- Holds the push button that latches a pool robot's lid, under the lid's front edge. Datum: the button's pin axis; x across, y aft, z up.
- Pin: 3 mm, 24 mm long, with a knurl at one end, 0.3 mm over the diameter; fixed in this part. The button's hub fills x ±9.
- Button: pressed at its front, it swings 16° and must stop there. Its underside rises 30° toward the rear and passes y -14.4, z -2.5 at rest. Its hook's stem has a front face at y 1.5, which must stop the return.
- Spring: 7 mm outside, 11 mm long as fitted, under the button at y -10, upper end at z -5.5.
- Lid: two bosses for 2.9 mm screws at x ±40, y -9, faces at z -16.5.
- The shell's catch loop stands between: x ±8.5, y -2 to 1, top at z -12.2. Shell edge below: z -23 at y -4, rising to z -20.5 at y 5.
- Wet, chlorinated; 30,000 a year.

Everything the button needs sits in one piece, so the latch is complete and can be tried before it goes into the lid. PP-GF30 takes up hardly any water. The bore is 2.9 mm for the 3 mm pin; that press slackens with time, as PP creeps, so it is the pin's knurl, biting into one cheek, that keeps the pin in place.

A 2.5 mm plate lies against the two bosses and ends 2 mm ahead of the catch loop. Two cheeks, 2.9 mm thick at the foot, rise from it on either side of the loop and, with their draft, leave 0.5 mm beside the button's hub. Ribs run from the cheeks toward the screws, because the plate alone would flex over that span.

The spring stands on the plate round a short peg. A bar between the cheeks meets the hook's stem and ends the return stroke. Two small uprights meet the button's underside at 16°, so a hard push goes into the plate and not into the spring.

The model, in CadQuery:

```python
"""Latch frame. Carries the button's pin and spring, and stops it both ways.

The origin is the robot's, on the floor between the axles; the pin's axis lies at y -141, z 235.
"""

import math
import cadquery as cq

DRAFT = 1
FINE_DRAFT = 0.6  # cheeks and uprights
SMALL_CLEAR_D = 3.2
LATCH, LATCH_PUSH = (-141, 235), 16
CATCH = dict(y=(-143, -140), z=(219.8, 222.8), x=(5.5, 8.5))
SMALL_PIN = 3
PRESS = 0.1
LATCH_FLOOR, LATCH_SCREWS, LATCH_HUB, LATCH_STOP_Y = 216, [(40, -150)], 9, -155.4
LATCH_SPRING = dict(y=-151, outer=7, wire=0.6, fitted=11, free=17, coils=5)
BADGE_SLOPE = 30
BADGE_TOP = (-145, 242.5)
SIDES = (1, -1)


def sin(a):
    return math.sin(math.radians(a))


def cos(a):
    return math.cos(math.radians(a))


def tan(a):
    return math.tan(math.radians(a))


def along(table, u):
    """The value at u on the straight line through a table's two (u, value) rows."""
    a, b = sorted(table)
    return a[1] + (b[1] - a[1]) * (u - a[0]) / (b[0] - a[0])


def plan(z=0):
    return cq.Workplane("XY", origin=(0, 0, z))


def pair(points):
    return [(s * x, y) for s in SIDES for x, y in points]


def boxes(u0, u1, v0, v1, z, height, draft):
    """A drafted block and its mirror image, drawn up from z."""
    centre = ((u0 + u1) / 2, (v0 + v1) / 2)
    return plan(z).pushPoints(pair([centre])).rect(u1 - u0, v1 - v0).extrude(height, taper=draft)


def turned_by(points, angle, about=(0, 0)):
    return [
        (
            about[0] + (u - about[0]) * cos(angle) - (v - about[1]) * sin(angle),
            about[1] + (u - about[0]) * sin(angle) + (v - about[1]) * cos(angle),
        )
        for u, v in points
    ]


def badge_underside(y):
    return BADGE_TOP[1] + (y - BADGE_TOP[0]) * tan(BADGE_SLOPE) - 4


top, hook_y = LATCH_FLOOR + 2.5, CATCH["y"][1] + 0.5
pushed = turned_by([(y, badge_underside(y)) for y in (-160, -150)], LATCH_PUSH, LATCH)
stop_height = along(pushed, LATCH_STOP_Y + 0.1) - top + 1.05

floor = (
    cq.Sketch()
    .polygon([(-16, -160), (16, -160), (45, -155), (45, -145), (-45, -145), (-45, -155), (-16, -160)])
    .vertices("<X or >X")
    .fillet(4)
    .reset()
    .vertices("<Y")
    .fillet(3)
    .reset()
)
cheek = (
    cq.Sketch()
    .polygon([(-159, LATCH_FLOOR), (-135.5, LATCH_FLOOR), (-136.5, 239), (-144, 239), (-158, 222), (-159, LATCH_FLOOR)])
    .vertices(">Y")
    .fillet(3)
    .reset()
)

cheeks = boxes(LATCH_HUB + 0.3, LATCH_HUB + 3.2, -165, -130, LATCH_FLOOR, 25, FINE_DRAFT).intersect(
    cq.Workplane("YZ").placeSketch(cheek).extrude(20, both=True)
)
ribs = boxes(LATCH_HUB + 2, 35.5, -147.6, -145.2, top - 1, 6.5, DRAFT)
bar = plan(225).center(0, hook_y - 1.5).rect(2 * LATCH_HUB + 3, 3).extrude(3)
stops = boxes(5, LATCH_HUB + 1.5, LATCH_STOP_Y, LATCH_STOP_Y + 2.2, top - 1, stop_height, FINE_DRAFT)
spring_peg = plan(top).center(0, LATCH_SPRING["y"]).circle(4.4 / 2).extrude(2.5, taper=8)
screw_holes = plan(LATCH_FLOOR).pushPoints(pair(LATCH_SCREWS)).circle(SMALL_CLEAR_D / 2).extrude(2.5)
pin_hole = cq.Workplane("YZ").center(*LATCH).circle((SMALL_PIN - PRESS) / 2).extrude(15, both=True)

frame = (
    plan(LATCH_FLOOR)
    .placeSketch(floor)
    .extrude(2.5, taper=DRAFT)
    .union(cheeks)
    .union(ribs)
    .union(bar)
    .union(stops)
    .union(spring_peg)
    .cut(screw_holes)
    .cut(pin_hole)
)

result = frame
```
